- The hinge between a robot's chassis and one of its rocking wheel carriers.
- Datum: inboard face of the inner lug, outward along the pin.
- Two steel lugs, reamed to 20 mm, at 0 to 8 and 85.6 to 93.6.
- Between them the carrier turns on two PTFE-lined bushes, bore 20.03, at 8.3 to 29.8 and 63.8 to 85.3.
- Load: up to 3.4 kN across the pin at rest, three quarters of it on the outer lug. Swing: ±2.5 degrees, all day.
- A 5 mm keeper plate is screwed to the outer lug's far side, its edge 6.5 from the pin's axis. It must stop the pin sliding and turning.
- Beyond that lug 25 mm is free, up to a plate with a window of 42 x 40 mm that the pin passes through. The pin is drawn out that way, with the side panel and side rail off, on site, perhaps after years.
- Dust and damp; 800 a year.

The outer lug takes about 2.6 kN. From its middle to the middle of the bush is 15 mm, so the pin bends with 39 N·m and sees 50 MPa at 20 mm diameter. C45 carries that easily. Wear matters more, so the pin is hardened where the bushes run and ground to 19.94 mm. Bare C45 rusts in the damp, though, which would wear the bushes' lining and seize the pin in its lugs. So the pin has 0.02 mm of hard chrome all round, which brings it to 19.98 mm; its slot and thread are masked in the bath. The inner lug's bore, the pin's last 20 mm and its thread are greased as it goes in. That protects both lugs' bores and the bare steel, and keeps the grease off the bushes, which run dry.

It is turned from bar, 105.6 mm long. The last 12 mm is a stub outside the lugs, and the only side cut in the pin is there. A slot 5.3 mm wide and 3.6 mm deep takes the keeper plate. Its floor lies 6.4 mm from the axis, 0.1 mm clear of the plate's edge, so the plate keeps the pin from sliding but carries no weight. It also stops the pin turning with the carrier: across that gap the pin turns less than 0.8 degrees either way before its flat meets the plate. In a slot 4 mm deep the gap would be 0.5 mm and the pin would turn 3.7 degrees; the carrier swings only 2.5, so the plate would never stop it. The slot's corners are 0.2 mm, since corners of 0.5 mm would rise 0.14 mm under the plate's edges and touch them. The plate is set 0.1 mm clear as it is screwed on, within the play of its screw holes, over a strip of 0.1 mm shim. The strip is cut 4 mm wide, to lie flat between the slot's corners, and drawn out afterwards.

An M6 thread, 12 mm deep, in the outer end takes a puller. Chamfers at both ends lead the pin through the bushes.

CAD program (build123d, mm):

```python
"""Pivot pin. It keeps its full diameter through both lugs; the keeper's slot and a thread for a puller are in the stub outside them."""

import math
from build123d import *

PLATE_T = 8
JOINT_X = 224
PIVOT_BOSS = (38, 74)
PIVOT_D = 20
BUSH = (23, 21.5, 30, 1.5)
LUG_PLAY = 0.3
PIN_STUB = 12
PIN_SLOT = (5.3, 3.6, 0.2)  # its floor lies 0.1 clear of the keeper's edge, so that the pin can't turn with the carrier
KEEPER = (40, 20, 5)
PIN_THREAD = (6, 12)
PITCH = {3: 0.5, 4: 0.7, 5: 0.8, 6: 1, 8: 1.25, 10: 1.5}


def outline(points):
    """A polygon through (x, y) or (x, y, corner radius)."""
    corners = [p[:2] for p in points]
    turning = sum(a[0] * b[1] - b[0] * a[1] for a, b in zip(corners, corners[1:] + corners[:1]))
    with BuildSketch() as sketch:
        Polygon(*(corners if turning > 0 else corners[::-1]), align=None)
        for x, y, *radius in points:
            if radius:
                fillet(sketch.vertices().sort_by_distance((x, y, 0))[0], radius[0])
    return sketch.sketch


def stepped(steps, edge, way):
    """Points (radius, z) along steps of (diameter, from, to), with the corners that stand out chamfered; way is 1 outside and -1 in a bore."""
    points = []
    for k, (d, z0, z1) in enumerate(steps):
        for z, along, other in ((z0, 1, k - 1), (z1, -1, k + 1)):
            proud = way * (d - steps[other][0]) / 2 if 0 <= other < len(steps) else math.inf
            corner = [(d / 2 - way * edge, z), (d / 2, z + along * edge)] if proud > 1.5 * edge else [(d / 2, z)]
            points += corner[::along]
    return points


def turned(outside, inside=(), edge=0.5):
    """The half section of a turned piece, with lead-in chamfers."""
    bore = stepped(inside, edge, -1) if inside else [(0, outside[0][1]), (0, outside[-1][2])]
    return Plane.XZ * outline(stepped(outside, edge, 1) + bore[::-1])


def tapped(points, d, depth, plane):
    """Blind threads, drawn at their major diameter, with the core hole and its point beyond them."""
    core, drilled = (d - PITCH[d]) / 2, depth + 3 * PITCH[d]
    with BuildPart() as tool:
        revolve(Plane.XZ * outline([(0, 0), (d / 2, 0), (d / 2, -depth), (core, -depth), (core, -drilled), (0, -drilled - 0.6 * core)]), Axis.Z)
    with Locations(plane), Locations(*points):
        add(tool.part, mode=Mode.SUBTRACT)


def above(z):
    return Plane.XY.offset(z)


LUG_X = (JOINT_X - BUSH[3] - LUG_PLAY - PLATE_T, JOINT_X + PIVOT_BOSS[1] + BUSH[3] + LUG_PLAY)
PIN_L, PIN_D = LUG_X[1] + PLATE_T - LUG_X[0], PIVOT_D - 0.02  # over both lugs; over the hard chrome
PIN_SLOT_AT = PIN_L + KEEPER[2] / 2

with BuildPart() as part:
    revolve(turned([(PIN_D, 0, PIN_L + PIN_STUB)]), Axis.Z)
    wide, deep, corner = PIN_SLOT
    with BuildSketch(Plane.YZ), Locations((PIVOT_D / 2, PIN_SLOT_AT)):
        RectangleRounded(2 * deep, wide, corner)
    extrude(amount=PIVOT_D, both=True, mode=Mode.SUBTRACT)
    tapped([(0, 0)], *PIN_THREAD, above(PIN_L + PIN_STUB))

result = part.part
```
